The spray nozzle of a window cleaning robot is a hollow acetal block, open at its back. This part closes it for good and lets the fluid in.

- Block's back: 32 x 11 mm with fully round ends; its cavity is 28.8 x 7.8 mm, also round-ended. Datum: the centre of that face.
- Inlet: silicone hose, 2 mm bore and 4 mm outside, on an axis 1.5 mm below the centre, pointing straight back. A clamp sleeve 4 mm long sits on the hose, starting 2 mm from the root of its connection.
- Room: a wall comes as near as 2.4 mm behind the block's back. It has a Ø9 hole round the hose's axis.
- Pressure: 2 bar, tight for life, with water and cleaner; flow 90 ml a minute.
- Quantity: 400,000 a year.

At 2 bar the fluid pushes on 212 mm² of cavity with 42 N, spread over a joint 66 mm long. An ultrasonic weld carries that and needs no gasket or screws, so the cap is moulded in acetal like the block.

The plate is 1.4 mm thick. With the wall at 2.4 that leaves 1 mm once the joint has sunk. On its inner side stands a rim: 1.2 mm of it pilots in the cavity with 0.05 of play a side, and below that a step 0.4 high is 0.3 wider than the cavity. The step melts as the cap sinks home.

The hose stub is 8 mm long, which takes the sleeve with 2 mm beyond it. It tapers from about 3.2 to 2.6 mm, so the 2 mm hose is stretched over its whole length. Its bore is 1.3 mm at the mouth and narrows inward with the draft of its core pin.

The part in CadQuery (millimetres):

```python
"""Nozzle cap."""

from math import radians, tan
import cadquery as cq

WALL = 2
THIN = 1.6  # wall of the small mouldings
DRAFT = 0.6
WELD = 0.4  # how far an ultrasonic joint sinks; the joints are drawn as moulded, before they sink
NOZZLE_W = 32
NOZZLE_H = 11
NOZZLE_BARB = (0, -1.5)
BARB_D, BARB_BORE, BARB_L = 3, 1.3, 8


def lean(height, draft=DRAFT):
    return abs(height) * tan(radians(draft))


def barb(point, z0, behind=WALL + 0.2):
    """A tapered stub for 2 x 4 hose, down from z0, and the bore that runs on into what it stands on."""
    x, y = point
    end = z0 - BARB_L
    h = BARB_L + 0.5
    r = (BARB_D - 0.4) / 2
    stub = cq.Solid.makeCone(r, r + lean(h, 2), h, cq.Vector(x, y, end))
    depth = BARB_L + behind
    bore = cq.Solid.makeCone(BARB_BORE / 2, BARB_BORE / 2 - lean(depth), depth, cq.Vector(x, y, end))
    return stub, bore


def nozzle_slab(z0, z1, grow=0):
    return (
        cq.Workplane("XY", origin=(0, 0, z0))
        .slot2D(NOZZLE_W + 2 * grow, NOZZLE_H + 2 * grow)
        .extrude(z1 - z0)
    )


def shear_joint(z, wall=1.1):
    """A spigot on z for the bore of its mate: a pilot, and under it a step of 0.3 interference that melts."""
    top = z + WELD + 1.2
    step = nozzle_slab(z, z + WELD, -THIN + 0.15)
    pilot = nozzle_slab(z + WELD, top, -THIN - 0.05)
    return step.union(pilot).cut(nozzle_slab(z, top, -THIN - wall))


stub, bore = barb(NOZZLE_BARB, -1.4 - WELD)

cap = (
    nozzle_slab(-1.4 - WELD, -WELD)
    .union(shear_joint(-WELD))
    .union(cq.Workplane(obj=stub))
    .cut(cq.Workplane(obj=bore))
)

result = cap
```
